- Removable cover for a racing drone's boards and camera, 3,000 a year.
- Datum: frame centre, ground z = 0, nose −y.
- Base: floor edge at z = 3. Four arms leave at about 45°, 8.8 mm wide at z = 3, sides leaning in 7°, crest at z = 10. M2 screws enter them at (±25.6, −29.4) and (±26.2, 31.9).
- Boards from z = 8.3: 27 mm square to 20 mm high, or 36 mm square to 13 mm.
- Camera: 14 mm wide, in a bracket 22 mm wide and 24.6 mm over its screw heads, pivot at y = −31, z = 23.5, lens 13.5 mm ahead of it, tilting 30 to 80° above level.
- Antenna, 8 mm, at the top rear. Two 14 AWG battery leads leave over the tail, with their plug left on.
- Propeller discs come within 43.6 mm of the centre.
- Height limit 50 mm.
- Load: 50 N down on top. Cooling air must pass.

The cover has to be slim, tough and quick to remove. Polycarbonate bends before it breaks, and moulding gives the curved egg, about 90 × 43 mm, in one piece.

The nose overhangs its rim by nearly 6 mm to shield the lens. The part therefore leaves its mould, and the drone, on a line leaning 18° forward. The lens opening faces 46° above level, within the camera's range. At that tilt the lens stands 1.8 mm out of it and wholly above the nose's edge, so the nose guards it from a wall or post met level, but not from a bar at lens height or a knock square on the opening. A deeper rim would cut into the view at steep tilts.

The egg's wall is 1.2 mm, growing to 1.7 mm at the hood, which meets the ground in an inverted landing. Four ears, 1 mm thick at their sides, saddle the arms with 0.25 mm of play each side and guide the cover to its place. The M2 screws have only 0.2 mm round them in their 2.4 mm holes, so they fix its place as well as hold it down. The rim stays 0.25 mm above the floor edge, so the ears seat first.

Arches, flank slots and six gills pass the air. The tail notch is open below for the battery leads. Slots, gills and round holes are routed, since the leaning pull cannot form them.

The part in FreeCAD (millimetres):

```python
"""Canopy."""

import math
import FreeCAD as App
import Part
from FreeCAD import Vector

MOTOR_X, MOTOR_Y, ARM_ANGLE = 74.25, 77.25, 44.5
SEAM = 3
CREST = 10
ARM_HALF = 4.4
PAD_TIP, PAD_SIDE, PAD_NECK = (19.3, 0, 6.6), (1.3, 13.9, 11.4), (-17.5, ARM_HALF, 48)
FRONT_ROOT, WAIST, REAR_ROOT = (-71, ARM_HALF, 11), (-82.8, ARM_HALF, 24), (-66, ARM_HALF, 12)
NOSE, TAIL = (-40, 20), (39.5, 30)  # under the canopy
ARM_TAPER = 7
ARM_ROUND = 3.3
PLAY = 0.25
FAN_Y, FAN_STEP = -69, 4
DOME = [  # front, rear, half width, widest at, fullness ahead, fullness behind, ridge's height, ridge's half width
    (26.4, 111.6, 21.3, 0.51, 2.1, 4.0, 1.2, 7),
    (25.9, 108.9, 21.1, 0.51, 2.1, 4.0, 1.0, 7),
    (25.6, 107.0, 21.0, 0.51, 2.1, 4.0, 1.1, 7),
    (25.4, 103.2, 20.8, 0.52, 2.1, 4.0, 3.6, 7),
    (25.3, 98.2, 20.7, 0.56, 2.1, 3.7, 6.3, 7),
    (25.4, 90.9, 20.4, 0.61, 2.1, 3.2, 3.8, 7),
    (25.6, 80.9, 19.7, 0.63, 2.0, 2.6, 1.3, 7),
    (25.9, 70.3, 18.5, 0.64, 1.9, 2.1, 0.3, 6),
    (26.4, 63.4, 17.0, 0.65, 1.9, 1.9, 0.1, 5),
    (27.0, 59.3, 15.2, 0.67, 2.0, 1.8, 0.1, 4),
    (27.8, 57.2, 13.1, 0.70, 2.0, 1.8, 0.1, 3),
    (28.8, 56.6, 10.9, 0.73, 2.1, 1.9, 0.8, 3),
]
DOME_WALL, HOOD_WALL, EAR_WALL = 1.2, 1.7, 1  # the wall thickens toward the hood, which takes a landing on the back
HOOD_ROWS = (4, 8)  # between which it thickens
EAR_TOP, EAR_BLEND, LENS_ROUND, RIM = 11.6, 2.5, 0.5, SEAM + PLAY
EAR_ENDS = {-1: (-63.6, -6), 1: (-62.8, 15)}  # front and rear: u at the top, and lean
ARCH_TOP, EAR_HEM = 7.8, 5.5
FLANK_ARCH = [(-31, 0), (-29.9, ARCH_TOP), (12, ARCH_TOP), (24, EAR_HEM), (36, EAR_HEM), (40, 0)]
FRONT_HEM = [(15, 0), (15, SEAM), (24, EAR_HEM), (40, EAR_HEM), (40, 0)]  # x, z: the edge rises from the nose to the front ears
TAIL_ARCH, TAIL_ARCH_Y = [(30.5, 0), (28, ARCH_TOP), (6, ARCH_TOP), (4.5, 13), (3, 14.5)], 33
LIP_Y, LIP_LONG, LIP_WIDE, LIP_HIGH, LIP_SPAN = 6, 62, 21.7, 1.3, 50  # over the flank arches: an ellipse's middle and half axes
WINDOW = [(-22, 11.5, 1.6), (-8, 10, 30), (11, 10, 6), (21, 15, 1.6), (-15, 15, 6)]
EAR_SCREWS = [(side * x, y) for x, y in ((25.6, -29.4), (26.2, 31.9)) for side in (1, -1)]
GILLS, GILL_WIDE = [((8, 20), (14, 15.2)), ((9, 22.8), (14.2, 19.6)), ((10.5, 25.6), (14.2, 23.8))], 1.2
ANTENNA_Y, ANTENNA_HOLE = 28, 8.2
EAR_HOLE = 2.4


def arm_place(side, end):
    """At a motor's axis, with x outward along the arm. side and end are the signs of its x and y."""
    heading = math.atan2(end * math.sin(math.radians(ARM_ANGLE)), side * math.cos(math.radians(ARM_ANGLE)))
    return App.Placement(Vector(side * MOTOR_X, end * MOTOR_Y, 0), App.Rotation(Vector(0, 0, 1), math.degrees(heading)))


CORNERS = [(side, end) for end in (-1, 1) for side in (1, -1)]


def rounded(corners, grow=0.0):
    """A closed wire around corners (x, y, radius), counterclockwise, grown by so much all round."""
    arcs = []
    for i, (x, y, r) in enumerate(corners):
        corner = Vector(x, y, 0)
        before, after = corners[i - 1], corners[(i + 1) % len(corners)]
        back = (Vector(before[0], before[1], 0) - corner).normalize()
        onward = (Vector(after[0], after[1], 0) - corner).normalize()
        half = back.getAngle(onward) / 2
        inward = (back + onward).normalize()
        center = corner + inward * (r / math.sin(half))
        points = (corner + back * (r / math.tan(half)), center - inward * r, corner + onward * (r / math.tan(half)))
        # an inner corner gets tighter as the outline grows
        scale = 1 + (grow if back.cross(onward).z < 0 else -grow) / r
        arcs.append([center + (p - center) * scale for p in points])
    edges = []
    for i, arc in enumerate(arcs):
        edges.append(Part.Arc(*arc).toShape())
        edges.append(Part.LineSegment(arc[2], arcs[(i + 1) % len(arcs)][0]).toShape())
    return Part.Wire(edges)


def prism(points, direction):
    """A polygon, extruded."""
    return Part.Face(Part.makePolygon([*points, points[0]])).extrude(direction)


def plan(grow, z):
    """The X of the base, grown by so much all round, at height z."""
    corners = []
    for end, first, last in ((-1, FRONT_ROOT, WAIST), (1, WAIST, REAR_ROOT)):
        outward = [(u, -v, r) for u, v, r in (first, PAD_NECK, PAD_SIDE, PAD_TIP)]
        for u, v, r in (*outward, PAD_SIDE, PAD_NECK, last):
            at = arm_place(1, end).multVec(Vector(u, v, 0))
            corners.append((at.x, at.y, r))
    corners = [(0, *NOSE), *corners, (0, *TAIL), *((-x, y, r) for x, y, r in reversed(corners))]
    return rounded(corners, grow).translated(Vector(0, 0, z))


def cross(grow, top, taper, radius):
    """The plan raised from the seam, with draft and a rounded top edge."""
    inset = (top - SEAM) * math.tan(math.radians(taper))
    form = Part.makeLoft([plan(grow, SEAM), plan(grow - inset, top)], True, True)
    return form.makeFillet(radius, [e for e in form.Edges if e.CenterOfMass.z > top - 0.01])


def along_arm(arm, corners, wide):
    """A profile (u, z) drawn across an arm."""
    profile = prism([Vector(u, -wide / 2, z) for u, z in corners], Vector(0, wide, 0))
    return profile.transformed(arm.toMatrix())


def fan_place(t):
    """Place of the canopy's section at row t: x across, y away from the line that the sections fan out from."""
    return App.Placement(Vector(0, FAN_Y, SEAM), App.Rotation(Vector(1, 0, 0), t * FAN_STEP))


def faired(t):
    """The sizes of DOME at row t, which may lie between two rows, on a cubic B-spline."""
    before, after = ([2 * a - b for a, b in zip(*pair)] for pair in (DOME[:2], DOME[:-3:-1]))
    k = min(int(t), len(DOME) - 2)
    f = t - k
    weights = ((1 - f) ** 3, 3 * f**3 - 6 * f**2 + 4, 3 * (f + f**2 - f**3) + 1, f**3)
    return [sum(w * size for w, size in zip(weights, column)) / 6 for column in zip(*[before, *DOME, after][k:k + 4])]


def dome_points(t, count=24):
    """One side of the section at row t, from front to rear: two quarter superellipses, and the ridge of the back."""
    front, rear, half, widest, ahead, behind, ridge, ridge_half = faired(t)
    middle, points = front + widest * (rear - front), []
    for i in range(count + 1):
        across, along = math.sin(math.pi * i / count), -math.cos(math.pi * i / count)
        full, length = (behind, rear - middle) if along > 0 else (ahead, middle - front)
        reach = (abs(across) ** full + abs(along) ** full) ** (-1 / full)
        x = half * reach * across
        y = middle + length * reach * along + (along > 0) * ridge * math.exp(-((x / ridge_half) ** 2))
        points.append(fan_place(t).multVec(Vector(x, y, 0)))
    return points


def spline(points, start, finish):
    """A cubic spline that passes the points at parameters 0, 1, 2..., with the given derivatives at its ends."""
    inner = list(points)
    for _ in range(50):  # converges on the poles
        inner[0] = (points[0] * 3 + start - inner[1]) * 0.5
        for i in range(1, len(points) - 1):
            inner[i] = (points[i] * 6 - inner[i - 1] - inner[i + 1]) * 0.25
        inner[-1] = (points[-1] * 3 - finish - inner[-2]) * 0.5
    poles = [points[0], points[0] + start * (1 / 3), *inner[1:-1], points[-1] - finish * (1 / 3), points[-1]]
    curve = Part.BSplineCurve()
    curve.buildFromPolesMultsKnots(
        poles, [4] + [1] * (len(points) - 2) + [4], [float(i) for i in range(len(points))], False, 3)
    return curve.toShape()


def flanks(egg):
    """The two lofted faces of the egg, the one on +x last."""
    lofted = [f for f in egg.Faces if isinstance(f.Surface, Part.BSplineSurface)]
    return sorted(sorted(lofted, key=lambda f: f.Area)[-2:], key=lambda f: f.CenterOfMass.x)


def dome(inside=False):
    """The canopy's egg, or the room in it."""
    sections, skin = [], flanks(dome())[-1] if inside else None
    for t in (k / 2 for k in range(2 * len(DOME) - 1)):
        points = dome_points(t)
        if inside:
            share = min(max((t - HOOD_ROWS[0]) / (HOOD_ROWS[1] - HOOD_ROWS[0]), 0), 1)
            wall = DOME_WALL + share * (HOOD_WALL - DOME_WALL)
            up = fan_place(t).Rotation.multVec(Vector(0, 0, 1))
            normals = [skin.normalAt(*skin.Surface.parameter(p)) for p in points]
            slants = [n - up * n.dot(up) for n in normals]
            points = [p - s * (wall / s.dot(s)) for p, s in zip(points, slants)]
        points[0].x = points[-1].x = 0.0
        side = spline(points, Vector(points[1].x, 0, 0), Vector(-points[-2].x, 0, 0))
        sections.append(Part.Wire([side, side.mirror(Vector(0, 0, 0), Vector(1, 0, 0))]))
    return Part.makeLoft(sections, True, False, False, 8)


def saddle(wall, top):
    """The middle of the base's X, grown by a wall and cut off at the ends of the ears."""
    middle = cross(PLAY + wall, top, ARM_TAPER, ARM_ROUND + wall)
    for side, end in CORNERS:
        u, lean = EAR_ENDS[end]
        outer = [(u + EAR_TOP * math.tan(math.radians(lean)), 0), (PAD_TIP[0], 0), (PAD_TIP[0], 2 * EAR_TOP),
                 (u - EAR_TOP * math.tan(math.radians(lean)), 2 * EAR_TOP)]
        middle = middle.cut(along_arm(arm_place(side, end), outer, 4 * PAD_SIDE[1]))
    return middle


def canopy_skin():
    """The canopy as a solid: the egg, blended into its four ears, with a lip on each flank."""
    z = ARCH_TOP / 2
    ellipse = Part.Ellipse(Vector(0, LIP_Y + LIP_LONG, z), Vector(LIP_WIDE, LIP_Y, z), Vector(0, LIP_Y, z))
    lip = Part.Face(Part.Wire([ellipse.toShape()])).extrude(Vector(0, 0, ARCH_TOP / 2 + LIP_HIGH))
    lip = lip.makeFillet(LIP_HIGH / 2, [e for e in lip.Edges if e.CenterOfMass.z > ARCH_TOP + LIP_HIGH - 0.01])
    lip = lip.common(Part.makeBox(4 * LIP_WIDE, LIP_SPAN, 4 * ARCH_TOP,
                                  Vector(-2 * LIP_WIDE, -LIP_SPAN / 2, -2 * ARCH_TOP)))

    skin = dome().fuse(saddle(EAR_WALL, EAR_TOP)).removeSplitter()
    skin = skin.makeFillet(EAR_BLEND, [
        e for f in flanks(skin) for e in f.Edges
        if SEAM + PLAY < e.CenterOfMass.z < EAR_TOP + PLAY and abs(e.CenterOfMass.x) > PLAY])
    lens = max((f for f in skin.Faces if isinstance(f.Surface, Part.Plane)), key=lambda f: f.CenterOfMass.z)
    skin = skin.makeFillet(LENS_ROUND, lens.Edges)
    return skin.fuse(lip).removeSplitter()


def arches(reach=60):
    """What is open under the canopy's edge: on the flanks, ahead of the front ears and at the tail."""
    gaps = [prism([Vector(-reach, y, z) for y, z in FLANK_ARCH], Vector(2 * reach, 0, 0))]
    for side in (1, -1):
        gaps.append(prism([Vector(side * x, 0, z) for x, z in FRONT_HEM], Vector(0, -reach, 0)))
    tail = [*TAIL_ARCH, *((-x, z) for x, z in reversed(TAIL_ARCH))]
    gaps.append(prism([Vector(x, TAIL_ARCH_Y, z) for x, z in tail], Vector(0, reach, 0)))
    return gaps


def window(reach=2 * LIP_WIDE):
    """Drawn as (y, z) and cut through both flanks."""
    opening = Part.Face(rounded(WINDOW).translated(Vector(0, 0, -reach))).extrude(Vector(0, 0, 2 * reach))
    # x to y, y to z, z to x
    return opening.transformed(App.Placement(Vector(0, 0, 0), App.Rotation(Vector(1, 1, 1), 120)).toMatrix())


def gill(start, finish):
    """A slot between two centres, cut down to 2 * CREST."""
    along = (finish - start).normalize() * (GILL_WIDE / 2)
    across = Vector(-along.y, along.x, 0)
    outline = Part.Wire([
        Part.LineSegment(start - across, finish - across).toShape(),
        Part.Arc(finish - across, finish + along, finish + across).toShape(),
        Part.LineSegment(finish + across, start + across).toShape(),
        Part.Arc(start + across, start - along, start - across).toShape(),
    ])
    return Part.Face(outline).extrude(Vector(0, 0, 2 * CREST))


canopy = canopy_skin()
for room in (dome(inside=True), saddle(0, CREST), *arches()):
    canopy = canopy.cut(room)
canopy = canopy.cut(Part.makeBox(200, 200, RIM + 10, Vector(-100, -100, -10)))
canopy = canopy.cut(window())
for x, y in EAR_SCREWS:
    canopy = canopy.cut(Part.makeCylinder(EAR_HOLE / 2, 2 * (EAR_TOP - CREST), Vector(x, y, CREST)))
for (x0, y0), (x1, y1) in GILLS:
    for side in (1, -1):
        canopy = canopy.cut(gill(Vector(side * x0, y0, 2 * CREST), Vector(side * x1, y1, 2 * CREST)))
canopy = canopy.cut(Part.makeCylinder(ANTENNA_HOLE / 2, 2 * CREST, Vector(0, ANTENNA_Y, 2 * CREST)))

result = canopy.removeSplitter()
Part.show(result)
```
